This plate sits on a post insulator and carries a bare copper busbar that stands on edge and slides along X as it warms. Datum: centre of the underside, Z up.

- Insulator: flat top, up to 45 mm across, central M10 insert.
- Screw: ISO 10642 M10 x 20, 90° head 22.4 mm across, 30 Nm. It must stand out 9.5 mm below the underside, and its head must stay clear of the bar.
- Two upright M10 steel studs at Y = ±28 mm. Each has 11.25 mm of thread, then a run-out that must jam to stop it. No tip may stand out underneath.
- Bar: 5 to 20 mm thick, up to 90 N in service and 500 N at most, 95 °C, anywhere between the studs.
- Fault: 3.4 kN along Y on one stud, 25 mm above the sliding face.
- The plate must not close a magnetic loop between the studs, nor touch the copper with bare metal.
- Room: 90 mm in Y, 50 mm in X. Mass: 110 g at most.
- 3,000 a year.

The stud thread sets the thickness. It needs 11.25 mm above the underside plus a countersunk mouth for the run-out to jam in, so 12 mm flat bar fits and leaves the tip 0.25 mm inside.

Steel would close the magnetic loop and be too heavy. Aluminium 6061-T6 does neither, and gives the studs about one diameter of thread. The plate is sawn from bar, 80 x 40 mm, and milled from both sides.

The hole mouths are 11 mm across, which leaves 45 mm between them for the insulator top.

With 9.5 mm of screw standing out, the head lies 1.5 mm below the sliding face, in a 23 mm recess. Its rim is rounded to 1 mm and opens to 25 mm, so a centred bar keeps 6.5 mm of flat on each side.

Powder coat separates copper from aluminium, and the 1 mm outer edge radii carry it round. Threads, screw cone and underside are masked, so that the screw clamps no paint.

The part in build123d (millimetres):

```python
"""Base plate."""

from build123d import *

PLATE_L = 80
PLATE_W = 40
BASE_T = 12
CORNER_R = 1.5
EDGE_R = 1                  # carries the coat round the edge and lets the bar slide on
STUD_CENTRES = 56
TAP_MOUTH_D = 11
HOLE_BREAK = 0.3
THREAD_D = 10
SCREW_HOLE_D = 11           # ISO 273 medium
HEAD_D = 22.4
HEAD_SUNK = 1.5             # below the sliding face
RECESS_D = 23
STUD_YS = (-STUD_CENTRES / 2, STUD_CENTRES / 2)
STUD_PLACES = [(0, y) for y in STUD_YS]


def plate_blank(thickness):
    with BuildPart() as blank:
        with BuildSketch():
            RectangleRounded(PLATE_W, PLATE_L, CORNER_R)
        extrude(amount=thickness)
        fillet(blank.faces().filter_by(Axis.Z).edges(), EDGE_R)
    return blank.part


with BuildPart() as base:
    add(plate_blank(BASE_T))
    top = Plane.XY.offset(BASE_T)
    # Tapped M10 for the studs, countersunk at both mouths
    for face in (top, Plane.XY.reverse()):
        with Locations(face), Locations(*STUD_PLACES):
            CounterSinkHole(THREAD_D / 2, TAP_MOUTH_D / 2, counter_sink_angle=90)
    # Recess for the screw's head; the coat runs round its rim and ends below the sliding face
    with Locations(top):
        Hole(RECESS_D / 2, HEAD_SUNK)
    fillet(base.edges(Select.LAST).group_by(Axis.Z)[-1], EDGE_R)
    # 90 degree seat for the ISO 10642 M10 screw; seat and underside are bare, so that it clamps no paint
    with Locations(top.offset(-HEAD_SUNK)):
        CounterSinkHole(SCREW_HOLE_D / 2, HEAD_D / 2, counter_sink_angle=90)
    with Locations(Plane.XY.reverse()):
        CounterSinkHole(SCREW_HOLE_D / 2, SCREW_HOLE_D / 2 + HOLE_BREAK, counter_sink_angle=90)

result = base.part
```
